Two steel plates, 72 mm apart, form the floor and roof of a robot's chassis. Behind its rear cross wall a swivel castor hangs from the roof, and this part stiffens the roof on the castor's inner side.

Measure from the wall's rear face. The castor's swivel axis is 100 mm back and 75 mm outward from the part's outer face. Its wheels trail by 25 mm and sweep a radius of 67 mm. An 8 mm doubling plate under the roof meets the part's outer face and ends at 166 mm. A charging block begins at 171 mm, and its leads need a way past. The castor carries up to 1.6 kN when the laden robot brakes on a ramp. Yearly need: 1,000.

The rib works as a web between floor and roof, so a flat rectangle is enough: 162 × 72 mm, cut by laser from 5 mm S235. It is welded to both plates, the cross wall and the doubling plate.

As a worst case I let this one rib carry the whole castor as a cantilever from the wall. With the wheels trailing back, the load acts 125 mm out: 1,600 × 125 = 200,000 N mm. The section is 5 × 72²/6 = 4,320 mm³, which gives 46 MPa. The plates and the doubling plate share that load in practice.

The rib stops 4 mm short of the doubling plate's end and 9 mm short of the charging block, so the leads can pass. Its outer face stays about 8 mm clear of the swivelling wheels.

The part in build123d (millimetres):

```python
"""Inner rib, drawn flat. x counts from the robot's middle, with the cross wall's rear face at 240; y counts from the ground, with the top of the chassis's floor at 31."""

from build123d import *

FRAME_T = 6
PLATE = 5
BASE_Z = 25
TOP_Z = 103
FLOOR = BASE_Z + FRAME_T
CROSS_Y = 235
RIB_END = (402, 310)
WALL_H = TOP_Z - FLOOR


def upright(start, end, height=WALL_H):
    """A plate that stands on the base, drawn flat: x along it, y the height over the ground."""
    return Pos((start + end) / 2, FLOOR + height / 2) * Rectangle(end - start, height, mode=Mode.PRIVATE)


start = CROSS_Y + PLATE
end = RIB_END[0]
height = WALL_H
hole = None
at = None

with BuildPart() as part:
    with BuildSketch():
        add(upright(start, end, height))
        if hole:
            with Locations(at):
                Circle(hole / 2, mode=Mode.SUBTRACT)
    extrude(amount=PLATE)

result = part.part
```
